A portable plate cutter's carriage runs along an aluminium rail. At each end of travel a steel lug on the carriage meets a rubber buffer, and this part holds that buffer on the rail's side.

- Datum: the buffer's axis, parallel to the rail and 19 mm out from its upright flank.
- The flank is flat from 12 mm below the axis to 20 mm above it. Its wall is 6 mm of aluminium and can be tapped M6.
- Buffer: 20 mm diameter, with an M6 stud 18 mm long.
- The carriage's rollers pass over the part, 18 mm above the axis.
- Load: 360 N along the axis, when the drive pushes the carriage against the stop.
- Workshop dust and sparks.
- One design serves both ends of the rail; 600 a year.

The stop force acts 19 mm outside the rail, so the block must resist being prised off as well as pushed along. A plain length of 30 x 20 mm mild steel bar does this. It is sawn to 54 mm, drilled, tapped and zinc plated.

The 20 mm height gives the buffer its full seat. It leaves 8 mm below the passing rollers and stays on the flat of the flank.

The buffer's hole is threaded for 20 mm and drilled to 23 mm, so the 18 mm stud seats fully. Two 6.6 mm cross holes for M6 screws follow at 31 and 46 mm, clear of that drilling.

The prising moment is 360 x 19 = 6,840 N·mm. About the far end, the screws stand 23 and 8 mm away. The nearer one to the buffer takes 6,840 x 23 / (23² + 8²) = 265 N, which is modest for M6 in a 6 mm wall.

The block is symmetrical about its mid-height, so it turns over to serve the other end.

The part in CadQuery (millimetres):

```python
"""Buffer block.

The rail's flank is on x = 0 and the buffer seats on y = 0. The buffer's axis, the brief's datum, runs along y at x = -19, z = 0.
"""

import cadquery as cq

RAIL_WAIST = 126
BUFFER_STUD = 18
LUG_X = -145
BLOCK_L, BLOCK_W, BLOCK_H, BLOCK_SCREWS = 54, 30, 20, (31, 46)  # the buffers' blocks
CORE = {1.6: 1.25, 3: 2.5, 4: 3.3, 5: 4.2, 6: 5, 8: 6.8, 10: 9}
CLEAR = {3: 3.4, 4: 4.5, 5: 5.5, 6: 6.6, 8: 9}

block = (
    cq.Workplane("XY")
    .box(BLOCK_W, BLOCK_L, BLOCK_H)
    .translate((-BLOCK_W / 2, BLOCK_L / 2, 0))
    .faces(">X")
    .workplane(origin=(0, 0, 0))
    .pushPoints([(y, 0) for y in BLOCK_SCREWS])
    .hole(CLEAR[6])
    .faces("<Y")
    .workplane(origin=(LUG_X + RAIL_WAIST, 0, 0))
    .cboreHole(CORE[6], 6, BUFFER_STUD + 2, depth=BUFFER_STUD + 5)
)

result = block
```
